An encoder rides on the tail of a motor shaft, and its body must be kept from turning without being forced sideways. Design the link between body and motor.

Datum is the motor's rear face, on the axis. The encoder body's two pads sit at 5.8 mm height, with M3 threads 20 mm either side of the axis. The rear face has two M3 threads 30.5 mm either side, at right angles to those. A 16 mm hub turns in the middle. A rim round the motor's rear face leaves 34.5 mm of radius.

The shaft's run-out, its growth with heat and the taper it sits on can move the body by up to 0.6 mm along the axis. At assembly the body must be trimmed by 10 degrees each way, then locked. 4,000 a year.

The link has to be stiff round the axis and soft along it, which is what thin strip does when it lies flat. I use 0.3 mm hard 301 stainless, cut and then formed.

A ring, 33 mm inside and 47 mm outside, screws to the encoder's pads. Two arms 10 mm wide leave it at right angles to those screws, so the ring can flex between the fixings. Each arm steps down 5.5 mm to a foot on the motor, and that height also gives room for the encoder's screw heads below the ring. I estimate about 9 N and 320 MPa for each millimetre of movement, so 0.6 mm costs around 190 MPa; to be tested.

The feet reach 34 mm radius, inside the rim. Each has an arc slot 3.4 mm wide that spans 20 degrees, which gives the trim before its screw is tightened. The bends have a 1.2 mm inner radius, four times the thickness, so hard strip doesn't crack.

CAD program (FreeCAD, mm):

```python
"""Encoder spring mount. Stiff against turning, soft against run-out, the shaft's growth and the cone's place: 9 N and 320 MPa a millimetre."""

import FreeCAD as App
import Part
from FreeCAD import Vector
from math import cos, radians, sin, tan

CLEAR = {3: 3.4, 4: 4.5, 5: 5.5, 6: 6.6, 8: 9}
ENCODER_SCREWS = 40
MOUNT, MOUNT_RING, MOUNT_RISE, MOUNT_BEND = 0.3, (33, 47), 5.5, 1.2
MOUNT_LEG, MOUNT_FOOT, MOUNT_WIDTH, MOUNT_SCREWS = 25, 34, 10, 61
MOUNT_HEEL, MOUNT_FOOT_WIDTH, MOUNT_TRIM = 27, 18, 10  # arc slots let the encoder turn 10 degrees each way, 40 electrical
PLAN_HEIGHT = MOUNT_RISE + MOUNT + 2  # 1 mm beyond the spring above and below
UP = Vector(0, 0, 1)


def outline(corners):
    """A face in the XZ plane through corners (x, z) or (x, z, radius)."""
    points = [Vector(c[0], 0, c[1]) for c in corners]
    rounds = []
    for before, corner, after, c in zip(points[-1:] + points, points, points[1:] + points, corners):
        if len(c) < 3:
            rounds.append((corner, None, corner))
            continue
        u, v, radius = (before - corner).normalize(), (after - corner).normalize(), c[2]
        half = u.getAngle(v) / 2
        middle = corner + (u + v).normalize() * (radius * (1 / sin(half) - 1))
        rounds.append((corner + u * (radius / tan(half)), middle, corner + v * (radius / tan(half))))
    edges = []
    for (start, middle, end), (onward, _, _) in zip(rounds, rounds[1:] + rounds):
        if middle is not None:
            edges.append(Part.Arc(start, middle, end).toShape())
        edges.append(Part.LineSegment(end, onward).toShape())
    return Part.Face(Part.Wire(edges))


def polar(radius, angle):
    return Vector(radius * cos(radians(angle)), radius * sin(radians(angle)), 0)


ENCODER_HOLES = [(0, ENCODER_SCREWS / 2), (0, -ENCODER_SCREWS / 2)]


def mount_foot():
    # the half turn keeps the cylinder's seam out of the foot
    foot = Part.makeCylinder(MOUNT_FOOT, PLAN_HEIGHT).rotated(Vector(), UP, 180)
    foot = foot.common(Part.makeBox(MOUNT_FOOT, MOUNT_FOOT_WIDTH, PLAN_HEIGHT, Vector(MOUNT_HEEL, -MOUNT_FOOT_WIDTH / 2, 0)))
    corners = [e for e in foot.Edges
               if abs(e.Vertexes[0].Z - e.Vertexes[-1].Z) > 1 and abs(e.CenterOfMass.y) > 1]
    foot = foot.makeFillet(1, corners)

    swing, half = MOUNT_SCREWS / 2, CLEAR[3] / 2
    inside, outside = swing - half, swing + half
    slot = Part.Wire([
        Part.Arc(polar(outside, -MOUNT_TRIM), polar(outside, 0), polar(outside, MOUNT_TRIM)).toShape(),
        Part.Arc(polar(outside, MOUNT_TRIM), polar(swing, MOUNT_TRIM) + polar(half, MOUNT_TRIM + 90), polar(inside, MOUNT_TRIM)).toShape(),
        Part.Arc(polar(inside, MOUNT_TRIM), polar(inside, 0), polar(inside, -MOUNT_TRIM)).toShape(),
        Part.Arc(polar(inside, -MOUNT_TRIM), polar(swing, -MOUNT_TRIM) + polar(half, -MOUNT_TRIM - 90), polar(outside, -MOUNT_TRIM)).toShape(),
    ])
    return foot.cut(Part.Face(slot).extrude(UP * PLAN_HEIGHT))


def mount_plan(stretch=0.0):
    """The spring mount's ring with its two arms and their slotted feet; in the flat each arm is longer by stretch."""
    foot = mount_foot().translated(Vector(stretch, 0, 0))
    length = 2 * (MOUNT_HEEL + stretch) + 1
    arms = Part.makeBox(length, MOUNT_WIDTH, PLAN_HEIGHT, Vector(-length / 2, -MOUNT_WIDTH / 2, 0))
    plan = Part.makeCylinder(MOUNT_RING[1] / 2, PLAN_HEIGHT)
    plan = plan.multiFuse([arms] + [foot.rotated(Vector(), UP, angle) for angle in (0, 180)]).removeSplitter()
    plan = plan.cut(Part.makeCylinder(MOUNT_RING[0] / 2, PLAN_HEIGHT))
    for x, y in ENCODER_HOLES:
        plan = plan.cut(Part.makeCylinder(CLEAR[3] / 2, PLAN_HEIGHT, Vector(x, y, 0)))
    return plan


inner, outer, end = MOUNT_BEND, MOUNT_BEND + MOUNT, MOUNT_FOOT + 1
lower = [(MOUNT_LEG, MOUNT_RISE, inner), (MOUNT_LEG, 0, outer), (end, 0)]
upper = [(end, MOUNT), (MOUNT_LEG + MOUNT, MOUNT, inner), (MOUNT_LEG + MOUNT, MOUNT_RISE + MOUNT, outer)]
side = lower + upper
mount = outline(side + [(-p[0], *p[1:]) for p in reversed(side)])
mount = mount.translated(Vector(0, -MOUNT_RING[1], 0)).extrude(Vector(0, 2 * MOUNT_RING[1], 0))
mount = mount.common(mount_plan().translated(Vector(0, 0, -1))).removeSplitter()

result = mount
Part.show(result)
```
